On the flat front of a robot's white plastic base, two ultrasonic heads sit side by side, and this part frames them as one raised band. The wall is 4 mm thick and has two 16 mm holes, 75 mm apart; each head has a 15.8 mm shank, an 18 mm face and two rows of spring barbs, 16.6 mm across, which lock behind either 4 or 10 mm of material in all. It lives indoors, is wiped and sometimes knocked, and 11 are made a year.

The heads themselves can hold this piece. Their rear barbs lock behind 10 mm, the wall takes 4, so a 6 mm strip is clamped between wall and sensor faces without screws or glue.

The front barbs then lie inside the strip. They are 16.6 across, so I open the strip's holes to 16.9; at the wall's own 16 they would jam there. The 18 mm faces still cover the edge by about 0.5 all round.

ABS sheet matches the base's white and takes wiping. The part is a flat outline with two holes, so a CNC router cuts it complete; a laser would melt and stain the white edge, and burning ABS gives off hydrogen cyanide. I make it 148 × 40, with corners of 2: that leaves 28 mm beyond each hole and 11.5 above and below.

The part in build123d (millimetres):

```python
"""Sensor strip."""

from build123d import *

SIDES = (1, -1)  # the robot's left (+x), then its right


def paired(*spots):
    return [(s * x, y) for x, y in spots for s in SIDES]


SONAR_D = 16
STRIP_SIZE = (148, 40, 6)
STRIP_PITCH = 75
CUT = Mode.SUBTRACT


def holes(d, spots=((0, 0),)):
    with Locations(*spots):
        Circle(d / 2, mode=CUT)


with BuildPart() as p:
    with BuildSketch():
        RectangleRounded(*STRIP_SIZE[:2], 2)
        holes(SONAR_D + 0.9, paired((STRIP_PITCH / 2, 0)))
    extrude(amount=STRIP_SIZE[2])

result = p.part
```
